- Fills the gap round a drone's arm where it leaves the hub's canopy, and gives a rubber collar something to seal on.
- Measured from the hub centre along the arm: the root block's flat end, 62 x 44 mm, is at 172 mm. The collar sits from 193 to 199 mm.
- The canopy's window is at about 205 mm, 55 mm wide, with its top 27 mm above the arm's axis.
- The arm is a 40 mm carbon tube. On some arms a clamp begins at 275 mm.
- It carries no flight load. It sees sun, farm chemicals and washing.
- 1,500 a year.

Sun and chemicals point to ASA, and 1,500 a year pays for an injection mould. The part is a sleeve 100 mm long, from 172 to 272 mm.

At the mouth it is 52 x 46 mm with 8 mm corners, which nearly fills the window and gives the collar a smooth, rounded seat. From 208 mm it blends into a circle of 42.6 mm, so only a step of 1.3 mm is left where the arm comes out.

The walls are 1.5 mm on the straight part and 1.2 mm at the tip. Between them they vary, since the inside is round by 264 mm and the outside only at 272 mm: at 264 mm they are 1.3 mm at top and bottom, and 2.3 mm at the four corners, which cool last in the mould. Inside and outside narrow steadily from mouth to tip, with 0.6 degrees of draft on the straight part, so the core draws out through the mouth and the mould needs no slides. The last 8 mm form a seat of 40.2 mm at the tip, where the sleeve is centred and glued on the tube. Everywhere else it stands clear of the tube.

The part in CadQuery (millimetres):

```python
"""Arm fairing."""

import math
import cadquery as cq

ROOT_END = 172
FAIRING_W, FAIRING_H, FAIRING_CORNER, FAIRING_WALL, FAIRING_TIP_D, FAIRING_SEAT = 52, 46, 8, 1.5, 42.6, 8
TAPER_FROM, TAPER_TO, FAIRING_DRAFT = 208, 272, 0.6
BOND_BORE = 40.2


def tan(degrees):
    return math.tan(math.radians(degrees))


def polar(r, degrees):
    return (r * math.cos(math.radians(degrees)), r * math.sin(math.radians(degrees)))


def across(x):
    """A workplane square to the arm, with y across and z up."""
    return cq.Workplane("YZ", origin=(x, 0, 0))


def fairing_section(x, wall=0):
    """The rounded rectangle at x, and its corner points counterclockwise from the right side's top."""
    inset = wall + (x - ROOT_END) * tan(FAIRING_DRAFT)
    w, h, r = FAIRING_W / 2 - inset, FAIRING_H / 2 - inset, FAIRING_CORNER - inset
    u, v = w - r, h - r
    m = r * math.sqrt(0.5)
    points = [(w, v), (u, h), (-u, h), (-w, v), (-w, -v), (-u, -h), (u, -h), (w, -v)]
    section = (
        across(x)
        .moveTo(*points[0])
        .threePointArc((u + m, v + m), points[1])
        .lineTo(*points[2])
        .threePointArc((-u - m, v + m), points[3])
        .lineTo(*points[4])
        .threePointArc((-u - m, -v - m), points[5])
        .lineTo(*points[6])
        .threePointArc((u + m, -v - m), points[7])
        .lineTo(*points[0])
        .wire()
    )
    return section.val(), points


def blended(section, points, d, x1):
    """A loft from an eight-edged section to a round one."""
    turns = [math.degrees(math.atan2(z, y)) % 360 for y, z in points]
    circle = across(x1).moveTo(*polar(d / 2, turns[0]))
    for a, b in zip(turns, turns[1:] + [turns[0] + 360]):
        circle = circle.threePointArc(polar(d / 2, (a + b) / 2), polar(d / 2, b))
    return cq.Solid.makeLoft([section, circle.wire().val()], True)


def fairing_body(wall):
    """The fairing's outside, or with a wall the room in it, which ends in a seat for the tube."""
    mouth, _ = fairing_section(ROOT_END, wall)
    waist, points = fairing_section(TAPER_FROM, wall)
    seat, seat_d = TAPER_TO - FAIRING_SEAT, BOND_BORE + 2 * FAIRING_SEAT * tan(FAIRING_DRAFT)
    body = cq.Workplane(obj=cq.Solid.makeLoft([mouth, waist], True))
    if wall:
        cone = cq.Solid.makeCone(
            seat_d / 2, BOND_BORE / 2, FAIRING_SEAT, cq.Vector(seat, 0, 0), cq.Vector(1, 0, 0)
        )
        return body.union(cq.Workplane(obj=blended(waist, points, seat_d, seat))).union(cq.Workplane(obj=cone))
    return body.union(cq.Workplane(obj=blended(waist, points, FAIRING_TIP_D, TAPER_TO)))


outside, inside = fairing_body(0), fairing_body(FAIRING_WALL)

result = outside.cut(inside)
```
